On the rear end of a hollow motor shaft, this part carries the motor's encoder ring and steadies a cable tube that turns with the joint's output. Datum: the plane of the magnetic tracks; toward the motor is positive.

- Shaft: 29.04 mm across, ends at 8.5; the hub is to be pressed on it.
- Brake: body from 7 on, with a 35 mm bore; its own hub on the shaft starts at 13.
- Cable tube: 20 mm, in a thin bearing 20 x 27 x 4 mm from 3.5 to 7.5.
- Motor encoder ring: 34 x 42 x 3 mm, from 0 to 3, turns with this part.
- Output encoder ring: 30 mm across, from 0 to 3, turns with the tube.
- Read head: 0.5 mm in front of the tracks.

Speed up to 2,020 rpm. Both tracks must run true, and their fields mustn't be disturbed. 600 a year.

Two magnetic tracks sit within millimetres of this part, so it is made of 303, an austenitic steel that hardly carries a field and turns well from bar. The seats for bearing and encoder ring are cut in one holding, so both run true to each other. The shaft's bore sets the axis that they turn about, so it is cut in that holding too, with a hooked boring tool through the web's 23 mm hole.

The 29 mm bore grips the shaft over 4 mm. There is no room for more: the hub ends at 12.5, 0.5 mm short of the brake's hub. Its neck is 34 mm across and dips into the brake's 35 mm bore.

A 1 mm web separates the shaft's end from the tube's bearing, which sits in a 27.02 mm seat. Outside, the motor's ring is bonded on a 33.98 mm spigot and stops against a 42 mm shoulder, 1.5 mm clear of the brake. The spigot's inside is 31 mm, so the output's ring turns in it with 0.5 mm all round.

The part in CadQuery (millimetres):

```python
"""Encoder hub large. Pressed on the rotor shaft's end, it holds the cable tube's bearing and the motor encoder's ring; z = 0 is the magnetic track."""

import cadquery as cq

shaft, tube, motor_ring, output_ring = 30, 20, 42, 30
race_out, race_wide = 27, 4  # the tube's bearing, a 6704
BOND = 0.02
TRACK_HIGH, TRACK_WIDE, STEADY_Z, SHAFT_END, HUB_END = 3, 4, 3.5, 8.5, 12.5  # the encoder rings; above their tracks: the tube's bearing, the shaft's end, and the end of the hub on it
CHAMFER = 0.3

grip, seat, web, neck = (shaft - 1) / 2, (race_out + BOND) / 2, tube / 2 + 1.5, shaft / 2 + 2
spigot, inside, floor = motor_ring / 2 - TRACK_WIDE - BOND / 2, output_ring / 2 + 0.5, STEADY_Z + race_wide

# profile of (r, z)
profile = [
    (inside, 1),
    (spigot - CHAMFER, 1),
    (spigot, 1 + CHAMFER),
    (spigot, TRACK_HIGH),
    (motor_ring / 2, TRACK_HIGH),
    (motor_ring / 2, TRACK_HIGH + 2.5),
    (neck, TRACK_HIGH + 2.5),
    (neck, HUB_END - CHAMFER),
    (neck - CHAMFER, HUB_END),
    (grip + CHAMFER, HUB_END),
    (grip, HUB_END - CHAMFER),
    (grip, SHAFT_END),
    (web, SHAFT_END),
    (web, floor),
    (seat, floor),
    (seat, STEADY_Z + CHAMFER),
    (seat + CHAMFER, STEADY_Z),
    (inside, STEADY_Z),
]

hub = cq.Workplane("XZ").polyline(profile).close().revolve(360, (0, 0), (0, 1))

result = hub
```
